- Closes the tail of an oil-filled underwater thruster and houses the spring that keeps its oil just over sea pressure.
- Datum: the housing's end face, 114 mm outside, 88 mm bore, with four M4 threads on a 52 mm radius. Heights are outward from it.
- A rubber diaphragm's rim, 77 to 96 mm across and 2 mm thick, lies on the face and must be clamped tight. Its fold rolls in an 80 mm bore.
- The 66 mm piston's rim stands at 21 mm; it moves 5 mm each way and needs a stop at both ends.
- The spring, 40 mm outside, must end at 28 mm. It pushes with up to 80 N.
- The piston's stem is a 6 mm shoulder screw with a 10 mm head, whose underside stands at 37 mm. The crew reads the oil level from it.
- Seawater must reach the piston's back.
- 300 m depth; 72 a year.

Since the sea stands on both sides of this cover, it carries only the spring, the stops and the diaphragm's clamping. So it can be thin at the top. It is turned from 6061-T6 bar and anodised. At 72 a year a die would not pay.

The inner roof lies at 26 mm, where the piston's rim lands after 5 mm outward. A cup 2 mm deeper centres the spring at 28 mm. The stem's head has a counterbore whose floor is at 32 mm, which stops it after 5 mm inward. The head stays visible from outside.

At the rim, a step of 1.6 mm squeezes the 2 mm diaphragm by a fifth, and then metal meets metal. The diaphragm bends over the edge between this step and the 80 mm bore, and a sharp edge may cut it, so this one has a 1 mm radius. The radius ends at 82 mm across, inside the housing's 88 mm bore, and so takes nothing from the clamping. Four 4.5 mm vents let the sea in. The outer edge has a 28 mm radius and leaves 5.2 mm of wall at the inner corner. The screws sit in deep 12 mm pockets, on 6 mm of metal.

CAD program (FreeCAD, mm):

```python
"""Thruster dome. The housing's end face, from which the brief gives heights, lies at z = TAIL_Z = 210; outward is +z."""

import math

import FreeCAD as App
import Part
from FreeCAD import Vector

BODY_D = 114
DOME_SCREWS_R = 52
TAIL_Z = 210
DOME_TOP = 244
PISTON_STROKE = 5
PISTON_Z = (TAIL_Z + 5.5, TAIL_Z + 8.5, TAIL_Z + 21)
DOME_ROOF, DOME_VENTS_R = PISTON_Z[2] + PISTON_STROKE, 14
OIL_STEM = (6, 16)
OIL_STEM_HEAD = PISTON_Z[2] + OIL_STEM[1]
OIL_SPRING = (2.5, 40, 2.5, 45, DOME_ROOF + 2 - PISTON_Z[1])  # wire, outside, coils, free and fitted length
CLEAR = {3: 3.4, 4: 4.5, 5: 5.5, 6: 6.6, 8: 9, 10: 11, 12: 13.5, 16: 17}
SEAT = {4: 8, 5: 10, 6: 11, 8: 15, 10: 18}  # counterbores for ISO 4762
Z = Vector(0, 0, 1)


def section(corners):
    """Half the section (radius, z) of a turned piece, its square corners rounded where they have a radius."""
    points = [Vector(c[0], 0, c[1]) for c in corners]
    ends, arcs = [], []
    for i, (corner, p) in enumerate(zip(corners, points)):
        if len(corner) < 3:
            ends.append((p, p))
            arcs.append(None)
            continue
        r = corner[2]
        to_last = (points[i - 1] - p).normalize()
        to_next = (points[(i + 1) % len(points)] - p).normalize()
        a, b = p + to_last * r, p + to_next * r
        middle = p + (to_last + to_next) * (r * (1 - math.sqrt(0.5)))
        ends.append((a, b))
        arcs.append(Part.Arc(a, middle, b).toShape())
    edges = []
    for i, arc in enumerate(arcs):
        edges.append(Part.LineSegment(ends[i - 1][1], ends[i][0]).toShape())
        if arc:
            edges.append(arc)
    return Part.Face(Part.Wire(edges))


def circle_of(r, count, z=0, start=0):
    angles = [math.radians(start + k * 360 / count) for k in range(count)]
    return [Vector(r * math.cos(a), r * math.sin(a), z) for a in angles]


def bored(p, d, depth):
    return Part.makeCylinder(d / 2, depth + 1, p - Z * depth)


def counterbored(p, d, seat, depth):
    return bored(p, SEAT[d], seat).fuse(bored(p, CLEAR[d], depth))


cup, seat = OIL_SPRING[1] / 2 + 0.5, PISTON_Z[1] + OIL_SPRING[4]
dome = section([(48.5, TAIL_Z), (BODY_D / 2, TAIL_Z), (BODY_D / 2, DOME_TOP, 28), (0, DOME_TOP), (0, seat), (cup, seat), (cup, DOME_ROOF), (40, DOME_ROOF),
                (40, TAIL_Z + 1.6, 1), (48.5, TAIL_Z + 1.6)]).revolve(Vector(0, 0, 0), Z, 360)  # the diaphragm bends over the rounded edge
for p in circle_of(DOME_SCREWS_R, 4, DOME_TOP, 45):
    dome = dome.cut(bored(p, 12, DOME_TOP - TAIL_Z - 6))
    dome = dome.cut(bored(p, CLEAR[4], DOME_TOP - TAIL_Z))
dome = dome.cut(counterbored(Z * DOME_TOP, OIL_STEM[0], DOME_TOP - OIL_STEM_HEAD + PISTON_STROKE, DOME_TOP - seat))
for p in circle_of(DOME_VENTS_R, 4, DOME_TOP):
    dome = dome.cut(bored(p, CLEAR[4], DOME_TOP - seat))  # let the sea in behind the piston

result = dome.removeSplitter()
Part.show(result)
```
